On a robot's forearm, an air valve and a small circuit board are mounted on a flat plate. They need a lid against grinding dust. Datum: the middle of the lid's four screws, on the plate's face; u lengthwise, v across, h up from the plate. Seen from above with u to the right, v runs down the page.
- M6 threads at u = ±169, v = ±55. The plate is flat over 362 × 160 mm.
- A foam gasket, 2 mm when squeezed, lies between plate and lid.
- The valve fills u = −101 to 3, v = −61 to −21, up to h = 25. The board fills u = 11 to 111, v = −6 to 64.
- A 48 mm conduit enters at the −u end at v = 32, h = 66, and another leaves at the +u end at v = −31, h = 66. Each has a 68 mm square fitting with four M4 screws at ±27 mm.
- Separate flat plates close the two long sides at the ends of v.
- 600 a year.

One strip of 2 mm DC01, bent four times, gives a hat section: two feet, two walls and a roof. The feet lie flat on the gasket and take the four M6 screws in 6.6 mm holes. They end 179 mm from the middle, just inside the plate's edge.

The walls stand 304 mm apart inside, which spans valve and board with room for hoses to turn. The lid is 132 mm deep. The conduit fittings reach up to h = 100, so they sit wholly on flat wall, clear of the bends.

Each wall has a 50 mm hole for its conduit and four 5.4 mm holes for M4 clinch nuts, since 2 mm sheet is too thin to tap. The strip is 154 mm wide and left open at both edges for the closing plates. Laser and press brake need no tooling of their own.

The model, in FreeCAD:

```python
"""Valve box, drawn in the forearm's frame: the brief's u is x - 1, its v is z - 536, and its h is y + 216."""

import math
import FreeCAD as App
import Part
from FreeCAD import Vector

X, Y, Z = Vector(1, 0, 0), Vector(0, 1, 0), Vector(0, 0, 1)
SHEET = 2
FOAM_GAP = 2
CLEAR = {3: 3.4, 4: 4.5, 5: 5.5, 6: 6.6, 8: 9, 10: 11, 12: 13.5, 16: 17.5, 20: 22}
CLINCH_HOLE = 5.4


def four(u, v, centre=(0, 0)):
    return [(centre[0] + a * u, centre[1] + b * v) for a, b in ((1, 1), (-1, 1), (-1, -1), (1, -1))]


HOUSING_SIDE = 216
VALVE_BOX = (-152, 154, 460, 612, 130)  # back, front, bottom, top, depth
VALVE_BOX_BOLTS = four(169, 55, (1, 536))
CONDUIT_IN, CONDUIT_OUT = (-150, 568), (-150, 505)  # y, z on the box's back and front walls


def outline(corners, z):
    """A face at height z through corners (x, y, radius)."""
    pts = [Vector(x, y, z) for x, y, r in corners]
    bends = []
    for i, p in enumerate(pts):
        r = corners[i][2]
        if not r:
            bends.append((p, None, p))
            continue
        a = (pts[i - 1] - p).normalize()
        b = (pts[(i + 1) % len(pts)] - p).normalize()
        half = a.getAngle(b) / 2
        start, end = p + a * (r / math.tan(half)), p + b * (r / math.tan(half))
        middle = p + (a + b).normalize() * (r / math.sin(half) - r)
        bends.append((start, middle, end))
    edges = []
    for i, (start, middle, end) in enumerate(bends):
        edges.append(Part.makeLine(bends[i - 1][2], start))
        if middle:
            edges.append(Part.Arc(start, middle, end).toShape())
    return Part.Face(Part.Wire(edges))


def rods(centres, d, axis, s0, s1):
    """Cylinders along X, with centres (y, z), or along Y, with centres (x, z)."""
    bases = [Vector(s0, u, v) if axis.x else Vector(u, s0, v) for u, v in centres]
    return [Part.makeCylinder(d / 2, s1 - s0, base, axis) for base in bases]


def bend_radius(t):
    return t if t < 6 else 1.25 * t


def folded(line, t):
    """The corners of a strip of thickness t that is bent along a centre line."""
    ways = [(Vector(*b, 0) - Vector(*a, 0)).normalize() for a, b in zip(line, line[1:])]
    sides = {1: [], -1: []}
    for p, a, b in zip(line, ways[:1] + ways, ways + ways[-1:]):
        across, turn = Z.cross(a + b) * (1 / (1 + a.dot(b))), a.cross(b).z
        for side, corners in sides.items():
            q = Vector(*p, 0) + across * (side * t / 2)
            corners.append((q.x, q.y, 0 if abs(turn) < 1e-6 else bend_radius(t) + t * (turn * side < 0)))
    return sides[1] + sides[-1][::-1]


FITTING_BOLTS = four(27, 27)


def make_valve_box():
    (back, front, bottom, top, depth), foot = VALVE_BOX, FOAM_GAP + 1 - HOUSING_SIDE
    lid = foot + depth
    strip = folded([(back - 26, foot), (back, foot), (back, lid), (front, lid), (front, foot), (front + 26, foot)], SHEET)
    box = outline(strip, bottom - 1).extrude(Z * (top - bottom + 2))
    holes = rods(VALVE_BOX_BOLTS, CLEAR[6], Y, foot - 2, foot + 2)
    for x, at in ((back, CONDUIT_IN), (front, CONDUIT_OUT)):
        holes += rods([at], 50, X, x - 2, x + 2)
        # fitting screws
        holes += rods([(at[0] + u, at[1] + v) for u, v in FITTING_BOLTS], CLINCH_HOLE, X, x - 2, x + 2)
    return box.cut(holes)


result = make_valve_box()
Part.show(result)
```
